Hold the gearmotor that raises the robot's lid. Datum is the middle of its shaft at the gearbox's face; x runs out along the shaft, y rearward.

The gearbox is 40 mm wide and lies on the negative side of x. Its face has a 14 mm boss and four M4 threads at y = ±14, heights −28 and 12 mm. The upright frame it hangs from has its face at y = −30 mm, with 4.5 mm holes at x = −15, heights −28 and 12 mm; the screws come from the frame's far side, and nobody can hold a nut behind it. The body's rear wall is at y = 23.5 mm. A plastic housing is sealed against the bracket's outer face.

At worst the crank loads the shaft with 420 N vertically, 26 mm out from the gearbox's face, and the clutch slips at 4.5 N m. The place is dry. 100 a year.

Gearbox and frame meet at a right angle, so a laser-cut plate with one bend joins them and needs no tool.

Twist sets the thickness. The 420 N acts 24.5 mm from the middle of a 3 mm plate, which gives 10.3 N m. With two screw holes taken out of its 60 mm height, the shear stress is 3 × 10,300 / (51 × 9) = 67 MPa. Aluminium 5052-H32 yields in shear near 110; a 2 mm plate would reach about 150 and fail.

The motor leg runs from the frame to y = 20.5 mm, 3 mm short of the rear wall. It has a 14.2 mm hole that centres the boss and four 4.5 mm holes. The other leg lies on the frame and turns in behind the face, where the gearbox leaves 10 mm. Two 5.4 mm holes there take M4 clinch nuts, so the screws need no spanner.

CAD program (CadQuery, mm):

```python
"""Lid motor bracket."""

import cadquery as cq

SHEET_T = 2
HOOP_Y = 171
LUG_T = 3
CRANK_Y = 203
CRANK_Z = 465
LID_MOTOR_X, LID_MOTOR_HOLES = -26, [(y, z) for y in (-14, 14) for z in (-28, 12)]
LID_BRACKET_HOLES = [(LID_MOTOR_X - 15, CRANK_Z + z) for z in (-28, 12)]
CLEARANCE = {3: 3.4, 4: 4.5, 5: 5.5, 6: 6.6}
CLINCH = {3: (4.2, 6.3, 1.5), 4: (5.4, 7.9, 2)}  # shank, body, height

foot = HOOP_Y + SHEET_T + LUG_T / 2 - CRANK_Y
under, top = foot - LUG_T / 2, foot + LUG_T / 2

# the origin is the middle of the shaft at the gearbox's face
# the inside radius of the bend is one thickness
bracket = (
    cq.Workplane("XY", origin=(0, 0, -38))
    .moveTo(-26, under)
    .lineTo(-LUG_T, under)
    .tangentArcPoint((LUG_T, top + LUG_T), relative=False)
    .lineTo(LUG_T, 20.5)
    .lineTo(0, 20.5)
    .lineTo(0, top + LUG_T)
    .tangentArcPoint((-LUG_T, top), relative=False)
    .lineTo(-26, top)
    .close()
    .extrude(60)
)
motor_holes = (
    cq.Workplane("YZ")
    .circle(7.1)
    .pushPoints(LID_MOTOR_HOLES)
    .circle(CLEARANCE[4] / 2)
    .extrude(LUG_T)
)
foot_holes = (
    cq.Workplane("XZ", origin=(0, foot, 0))
    .pushPoints([(x - LID_MOTOR_X, z - CRANK_Z) for x, z in LID_BRACKET_HOLES])
    .circle(CLINCH[4][0] / 2)
    .extrude(LUG_T, both=True)
)

result = bracket.cut(motor_holes).cut(foot_holes)
```
